The rotor of a brushless fan motor needs a part that closes the magnet's field and ties the magnet to the plastic hub.
- Magnet ring: 39.3 mm outside, 17 mm long, glued in at the open end.
- Hub: a recess 24 mm deep, with six ribs on a 40.9 mm circle that should grip lightly. In its floor stand a boss up to 7 mm across and three 2 mm plastic studs at 11 mm radius, to be formed over into heads.
- Three 6 mm air vents in the hub, at 9.5 mm radius and midway between the studs, must stay open.
- Torque 0.05 N·m at 7,500 rpm.
- Dry air to 45 °C, no rust for five years.
- Yearly need: 100,000.

Closing the field calls for soft steel, and a cup in DC01 sheet can be blanked, drawn, trimmed and pierced in a press. Zinc plating keeps rust off.

The outside is 41 mm, so the hub's ribs bite by about 0.045 mm a side. With 0.8 mm sheet the inside is 39.4 mm, which leaves 0.05 mm all round for the magnet's glue.

At 24 mm deep, the cup needs a blank of about 74 mm. That is 1.8 times its mean diameter, within reach of a single draw. The inner corner radius is 2.4 mm, three thicknesses, so the sheet does not tear there.

The floor has an 8 mm hole that clears the boss, three 2.4 mm holes for the studs and three 6 mm holes in line with the vents. The studs carry the torque, at 1.5 N each.

The part in CadQuery (millimetres):

```python
"""Rotor cup."""

import cadquery as cq

SHELL = 1.5
HUB_LOW = 12.5
HUB_TOP = 38
CUP_R, CUP_T, CUP_BEND, CUP_HOLE = 20.5, 0.8, 2.4, 8
VENT_R, VENT = 9.5, 6
STUDS = 3
STUD_R = 11
STUD_HOLE = 2.4
CUP_H = HUB_TOP - SHELL - HUB_LOW


def cup_body(inset=0):
    return (
        cq.Workplane("XY")
        .circle(CUP_R - inset)
        .extrude(CUP_H - inset)
        .faces(">Z")
        .edges()
        .fillet(CUP_BEND + CUP_T - inset)
    )


cup = (
    cup_body()
    .cut(cup_body(CUP_T))
    .faces(">Z")
    .workplane(origin=(0, 0, CUP_H))
    .hole(CUP_HOLE)
    .polarArray(STUD_R, 0, 360, STUDS)
    .hole(STUD_HOLE)
    .polarArray(VENT_R, 180 / STUDS, 360, STUDS)
    .hole(VENT)
)

result = cup
```
